The back half of a 106 x 70 mm hand-held toy controller holds its batteries and closes against the front half at z 14, measured from the back with the origin midway between the batteries. The front has a rebate there, 0.9 mm in from the outside and 1.3 mm high. Four 2 x 10 mm screws go through this part at (±16.5, 25.5), meeting the circuit board at z 13.9, and at (±41, -21.5), meeting bosses at z 17. Two LR03 cells, at most 10.5 x 44.5 mm, lie along x at y ±5.8, z 6.65, between 0.3 mm contact plates with 3.4 mm tags; two springs are 4.2 mm long when fitted. Above them the room ends at z 13.15. A flush door, 54 x 35.5 x 1.2 mm from y -19 to 16.5, has 5 mm tabs at x ±14 and a captive 2 mm screw at (0, -15.6). Two 1 mm wires pass (43, -8), and a buzzer sounds near (-43.8, -13.2). A reversed cell must not make contact. Yearly need: 300,000.

Bay, screw wells and door seat all open to the back, so this ABS moulding needs no slides. The floor is 1.5 mm thick. The side wall is 1.9 mm, which leaves a 0.9 mm locating lip standing 0.1 mm inside the rebate.

The bay is 49.6 mm long and its roof ends at z 12.9, 0.25 mm below the limit. The cheeks' inner faces stand 1.35 mm off the end wall. A cell's nub reaches past them to the plus contact, whose button stands 0.8 mm off the wall, but the flat end of a reversed cell stops on the cheeks, which stand on both sides of it at either end of the bay. An outer cheek alone wouldn't do: a reversed cell of 9.5 mm, the thinnest LR03, reaches y 10.55, but its end can lie 1.4 mm further in under the ribs, and then it would pass the outer cheek at y 9.3 by 0.15 mm and make contact. The middle cheek, from y -2 to 2, leaves only 7.3 mm between the two, too little for any LR03. At x -24.8 the contact's tag runs up behind the middle cheek, so its slot is 0.4 mm wide, not 1 mm as at the other end, and the cheek can hang from the roof. Scalloped ribs locate the cells, and slots in the roof take the contacts' tags.

Each screw post has a 4.4 mm well for the head and a 1.4 mm floor under it. The door's boss has a 2.5 mm lower bore, where the undone screw's thread lies. A slit rib holds the wires and three slots let the buzzer out.

The part in CadQuery (millimetres):

```python
"""Rear shell."""

from math import copysign, sqrt

import cadquery as cq

SIDES = (-1, 1)
PARTING = 14  # seam between the shells
BEVEL_BLEND = 1.5
SIDE_LEAN = 0.2  # draft of the side walls
WALL = 1.5
HALF_CASE = [(23.7, -24.9, 18), (53.9, -37.7, 13.8), (52.6, 0, 200), (47.3, 38.2, 12.5), (26.2, 38.2, 12), (9.5, 29.4, 10)]  # x, y, corner radius
CASE = HALF_CASE + [(-x, y, r) for x, y, r in reversed(HALF_CASE)]
BROW_Y = 8.6
BROW_R = 31
LIP_W, LIP_H, LIP_PLAY = 0.9, 1.2, 0.1  # locating lip
REAR_WALL, REAR_BEVEL, REAR_SHOULDER = 2 * LIP_W + LIP_PLAY, 5.2, 6
BOARD_T = 1.6
BOARD_TOP = 15.5
BOARD_Z = BOARD_TOP - BOARD_T
PILOT = 1.6
SCREW_HOLE = 2.2
HEAD_ROOM = 4.4
POST_WALL = 1.1
POST_FLOOR = 1.4
UPPER_SCREWS = [(s * 16.5, 25.5) for s in SIDES]  # through shell and board
LOWER_SCREWS = [(s * 41, -21.5) for s in SIDES]
LOWER_POST = 17  # the lower posts reach into the front shell
POSTS = [(x, y, BOARD_Z) for x, y in UPPER_SCREWS] + [(x, y, LOWER_POST) for x, y in LOWER_SCREWS]
WIRE_D, WIRE_CLIP, WIRE_CLIP_W, WIRE_CLIP_FLOOR, WIRE_CLIP_TOP = 1, (43, -8), 5, 2.5, 6  # a slit rib keeps the supply wires off the seam
GRILLE_AT = (-43.8, -13.2)
GRILLE_PITCH = 2.8
GRILLE_W = 1.5
GRILLE_L = 7
AAA_D = 10.3
AAA_L = 44.3
AAA_Y, AAA_Z = 5.8, 6.65
STRIP_T = 0.3
STRIP_FOOT = 1.5
BUTTON_H = 0.5
SPRING_FITTED = 4.2
BAY_X, BAY_Y, BAY_ROOF, BAY_WALL, BAY_ROOF_T = (AAA_L + SPRING_FITTED + BUTTON_H) / 2 + STRIP_T, 11.3, 12, 1.2, 0.9
TAG_W = 3.4
TAG_PLAY = 0.15
CHEEK_GAP, CHEEK_T, CHEEK_W, SADDLE_X, RIB_T = 0.45, 0.9, 2, 12, 1  # the cheeks keep a reversed cell off the plus contact
DOOR_X, DOOR_FOOT, DOOR_HEAD, DOOR_T, DOOR_PLAY = 27, -19, 16.5, 1.2, 0.2
DOOR_SCREW_Y, DOOR_CUP, DOOR_BOSS_D, DOOR_BOSS_TOP = -15.6, 1.8, 4.8, 12.8
SHANK_L = 5.6
THREAD_ROOM = 2.5
TAB_X, TAB_W, TAB_REACH, TAB_ROOM = 14, 5, 1.5, 3.6


def outline(workplane, corners, inset=0):
    """A polygon of anticlockwise corners (x, y, radius), drawn inset inside itself."""
    corners = [(*c, 0)[:3] for c in corners]
    bends = []
    for before, (x, y, r), after in zip(corners[-1:] + corners, corners, corners[1:] + corners[:1]):
        a = (cq.Vector(x, y) - cq.Vector(*before[:2])).normalized()
        b = (cq.Vector(*after[:2]) - cq.Vector(x, y)).normalized()
        turn, spread = a.cross(b).z, 1 + a.dot(b)
        point = cq.Vector(x, y) + cq.Vector(-a.y - b.y, a.x + b.x) * (inset / spread)
        radius = r and max(r - inset * copysign(1, turn), 0.2)
        reach = radius * abs(turn) / spread
        middle = point + (b - a).normalized() * (radius * (sqrt(2 / spread) - 1))
        bends.append((radius, point - a * reach, middle, point + b * reach))
    last = bends[-1][3]
    path = workplane.moveTo(last.x, last.y)
    for radius, start, middle, end in bends:
        path = path.lineTo(start.x, start.y)
        if radius:
            path = path.threePointArc((middle.x, middle.y), (end.x, end.y))
    return path.close()


def rect(x0, x1, y0, y1, r=0):
    x0, x1 = sorted((x0, x1))
    y0, y1 = sorted((y0, y1))
    return [(x0, y0, r), (x1, y0, r), (x1, y1, r), (x0, y1, r)]


def drafted(corners, *levels):
    """A body of one outline through levels (inset, height)."""
    wires = [outline(cq.Workplane("XY", origin=(0, 0, z)), corners, inset).val() for inset, z in levels]
    return cq.Workplane(obj=cq.Solid.makeLoft(wires, True))


def turned(*corners):
    """A body of revolution about z from corners (radius, height, corner radius)."""
    return outline(cq.Workplane("XZ"), corners).revolve(360, (0, 0, 0), (0, 1, 0)).rotate((0, 0, 0), (0, 0, 1), 22.5)


def peg(d0, z0, d1, z1):
    """A drafted round post or hole."""
    return turned((0, z0), (d0 / 2, z0), (d1 / 2, z1), (0, z1))


def blended(body, *heights):
    """The body with its level edges at these heights rounded."""
    return body.edges().filter(lambda edge: any(abs(edge.Center().z - z) < 0.001 for z in heights)).fillet(BEVEL_BLEND)


def pilot(mouth, floor):
    """A cored hole for a tapping screw, with its lead-in."""
    way = copysign(0.3, floor - mouth)
    return turned((0, mouth - way), (PILOT / 2 + 0.3, mouth - way), (PILOT / 2 + 0.3, mouth), (PILOT / 2 + 0.03, mouth + way), (PILOT / 2 + 0.03 - 0.01 * abs(floor - mouth), floor), (0, floor))


def case_body(levels, rounded=()):
    """The case's outline with the brow, through levels (inset, height), with round edges at the heights in rounded."""
    body = drafted(CASE, *levels)
    if rounded:
        body = blended(body, *rounded)
    brow = turned((0, levels[0][1]), *[(BROW_R - inset, z, BEVEL_BLEND * (z in rounded)) for inset, z in levels], (0, levels[-1][1]))
    return body.union(brow.translate((0, BROW_Y, 0)))


def rear_hollows():
    """Cell bay, door seat, screw wells and sound slots, all open to the back."""
    hollows = drafted(rect(-BAY_X, BAY_X, -BAY_Y, BAY_Y), (-0.12, 0), (0, BAY_ROOF))
    tag_slot = drafted(rect(-0.5, 0.5, -TAG_W / 2 - TAG_PLAY, TAG_W / 2 + TAG_PLAY), (0, BAY_ROOF), (0.02, BAY_ROOF + BAY_ROOF_T))
    for x, y in [(BAY_X - 0.5, s * AAA_Y) for s in SIDES] + [(0.5 - BAY_X, 0)]:  # slots for the contacts' tags; the middle cheek narrows the one at -x
        hollows = hollows.union(tag_slot.translate((x, y, 0)))
    for s in SIDES:
        near, far = s * (BAY_X - CHEEK_GAP), s * (BAY_X - CHEEK_GAP - CHEEK_T)
        for y0, y1 in [(-BAY_Y - 1, CHEEK_W - BAY_Y), (BAY_Y - CHEEK_W, BAY_Y + 1), (-CHEEK_W, CHEEK_W)]:  # cheeks that hold the contacts
            hollows = hollows.cut(drafted(rect(near, far, y0, y1), (0.06, STRIP_FOOT + 0.5), (-0.04, BAY_ROOF + 1)))
        hollows = hollows.cut(saddle(s * SADDLE_X))
    hollows = hollows.cut(drafted(rect(BAY_X - CHEEK_GAP - 0.3, BAY_X + 1, -0.7, 0.7), (0.06, STRIP_FOOT + 0.7), (-0.04, BAY_ROOF + 1)))  # parts the two end contacts
    hollows = hollows.union(drafted(rect(-DOOR_X - DOOR_PLAY, DOOR_X + DOOR_PLAY, DOOR_FOOT - DOOR_PLAY, DOOR_HEAD + DOOR_PLAY, 2), (-0.05, -1), (0, DOOR_T)))
    for hole in (
        peg(HEAD_ROOM + 2 * POST_WALL + 0.2, 0, HEAD_ROOM + 2 * POST_WALL, DOOR_CUP + DOOR_T),
        peg(THREAD_ROOM + 0.3, DOOR_CUP + DOOR_T, THREAD_ROOM, DOOR_CUP + SHANK_L),  # the undone screw's thread lies here
        pilot(DOOR_CUP + SHANK_L, DOOR_BOSS_TOP),
    ):
        hollows = hollows.union(hole.translate((0, DOOR_SCREW_Y, 0)))
    for x, y, top in POSTS:
        hollows = hollows.union(peg(HEAD_ROOM + 0.4, -1, HEAD_ROOM, top - POST_FLOOR).translate((x, y, 0)))
        hollows = hollows.union(peg(SCREW_HOLE + 0.05, top - POST_FLOOR, SCREW_HOLE, top).translate((x, y, 0)))
    sound_slot = drafted(rect(-GRILLE_W / 2, GRILLE_W / 2, -GRILLE_L / 2, GRILLE_L / 2, 0.5), (-0.06, -1), (0, 2 * WALL))
    for i in (-1, 0, 1):  # under the buzzer
        hollows = hollows.union(sound_slot.translate((GRILLE_AT[0] + i * GRILLE_PITCH, GRILLE_AT[1], 0)))
    return hollows


def saddle(x):
    """A rib across the bay, scalloped for both cells."""
    rib = drafted(rect(x - RIB_T / 2, x + RIB_T / 2, -BAY_Y - 1, BAY_Y + 1), (0.05, AAA_Z + 1.5), (-0.05, BAY_ROOF + 1))
    cells = (
        cq.Workplane("YZ", origin=(x - 1.5 * RIB_T, 0, 0))
        .pushPoints([(s * AAA_Y, AAA_Z - 0.05) for s in SIDES])
        .circle(AAA_D / 2 + 0.15)
        .extrude(3 * RIB_T)
    )
    return rib.cut(cells)


def post(top):
    return peg(HEAD_ROOM + 2 * POST_WALL + 0.4, WALL / 2, HEAD_ROOM + 2 * POST_WALL, top)


def wire_clip():
    """A rib with a flared slit, into which both supply wires are pressed."""
    rib = drafted(rect(-WIRE_CLIP_W / 2, WIRE_CLIP_W / 2, -RIB_T / 2, RIB_T / 2), (-0.1, WALL / 2), (-0.03, WIRE_CLIP_TOP))
    return rib.cut(drafted(rect(-WIRE_D / 2, WIRE_D / 2, -RIB_T, RIB_T), (0, WIRE_CLIP_FLOOR), (-0.03, WIRE_CLIP_TOP - 0.6), (-0.5, WIRE_CLIP_TOP)))


def rear_room():
    """The inside of the rear shell, less its bay and posts."""
    room = (
        case_body([(REAR_BEVEL + 0.8, WALL), (REAR_WALL + SIDE_LEAN, REAR_SHOULDER + 0.6), (REAR_WALL - 0.03, PARTING + LIP_H + 1)], (WALL, REAR_SHOULDER + 0.6))
        .cut(drafted(rect(-DOOR_X - WALL, DOOR_X + WALL, DOOR_FOOT - WALL, DOOR_HEAD + WALL, 3), (-0.1, 0), (0, DOOR_T + WALL)))
        .cut(drafted(rect(-BAY_X - BAY_WALL, BAY_X + BAY_WALL, -BAY_Y - BAY_WALL, BAY_Y + BAY_WALL, 1), (-0.2, 0), (0, BAY_ROOF + BAY_ROOF_T)))
        .cut(peg(HEAD_ROOM + 4 * POST_WALL + 0.3, 0, HEAD_ROOM + 4 * POST_WALL, DOOR_CUP + 2 * DOOR_T).translate((0, DOOR_SCREW_Y, 0)))
        .cut(peg(DOOR_BOSS_D + 0.2, 0, DOOR_BOSS_D - 0.4, DOOR_BOSS_TOP).translate((0, DOOR_SCREW_Y, 0)))
        .cut(drafted(rect(-RIB_T, RIB_T, DOOR_SCREW_Y, -BAY_Y), (-0.1, 0), (0.05, BAY_ROOF)))  # ties that boss to the bay
        .cut(wire_clip().translate((*WIRE_CLIP, 0)))
    )
    for x, y, top in POSTS:
        room = room.cut(post(top).translate((x, y, 0)))
    for s in SIDES:  # windows for the door's tabs
        at = (s * TAB_X, DOOR_HEAD, 0)
        room = room.union(drafted(rect(-TAB_W / 2 - 0.3, TAB_W / 2 + 0.3, -TAB_ROOM, 0.1), (0.02, DOOR_T), (0, WALL)).translate(at))
        room = room.union(drafted(rect(-TAB_W / 2 - 0.3, TAB_W / 2 + 0.3, -TAB_ROOM, TAB_REACH + 1), (0, WALL), (-0.04, DOOR_T + 2 * WALL)).translate(at))
    return room


def make_rear_shell():
    shell = case_body([(REAR_BEVEL, 0), (SIDE_LEAN, REAR_SHOULDER), (0, PARTING)], (0, REAR_SHOULDER))
    shell = shell.union(case_body([(LIP_W + LIP_PLAY, PARTING), (LIP_W + LIP_PLAY + 0.02, PARTING + LIP_H - 0.3), (LIP_W + LIP_PLAY + 0.25, PARTING + LIP_H)]))  # locating lip
    for x, y in LOWER_SCREWS:
        shell = shell.union(post(LOWER_POST).translate((x, y, 0)))
    return shell.cut(rear_room()).cut(rear_hollows())


result = make_rear_shell()
```
